As its oil swells and shrinks, a transformer's conservator breathes through a silica gel breather, which hangs under the drum so that staff can see the gel from the ground; this part leads the air between the breather and the space above the oil. Heights are from the axis of the lying drum: the crown's inner face is at 237 mm, the underside, with a hole of 27.3 for this part, at -240, and the breather's M27 x 2 socket, 18 deep, takes the part's lower end at -327. The breather weighs 1.7 kg and has a 12 mm air passage; oil must be able to rise almost to the crown without running down to it, and the hole must be oil-tight. One goes in each of 200 transformers a year.

Air has to come from the top of the drum to a breather beneath it. The shortest way is straight down through the oil, with only one hole to seal.

I use steel tube, 27 outside with a 3 wall, sawn to 556 and welded in where it passes the drum's underside. The outside suits the breather's M27 x 2 thread, and about 1.8 of wall remains under the thread's root, enough for a breather of 1.7 kg.

The upper end is plain and open at 229, 8 under the crown. Oil can use nearly the whole drum before it would spill into the pipe. The gap does not throttle the air: round the 21 bore it offers about 500 mm2, against 346 in the bore and 113 in the breather.

The lower end stands 87 below the drum. Its thread is 20 long, 2 more than the breather's socket, and a 1.5 chamfer starts it.

The part in OpenSCAD (millimetres):

```openscad
// Air pipe, drawn upside down: z = 0 is its open upper end, 229 above the drum's axis, and z runs down to the breather's end.

$fn = 96;

CAP_PITCH = 2;
AIR_D = 27;
AIR_WALL = 3;
AIR_L = 556;

eps = 0.01;

// The chamfer at a thread's start, which goes below its root.
function lead_in(pitch) = round(0.75 * pitch * 10) / 10;

// A tube on z = 0, with its outer edge chamfered at the top.
module pipe(d, bore, h, c) {
    difference() {
        union() {
            cylinder(d = d, h = h - c);
            translate([0, 0, h - c])
                cylinder(r1 = d / 2, r2 = d / 2 - c, h = c);
        }
        translate([0, 0, -eps])
            cylinder(d = bore, h = h + 2 * eps);
    }
}

pipe(AIR_D, AIR_D - 2 * AIR_WALL, AIR_L, lead_in(CAP_PITCH));
```
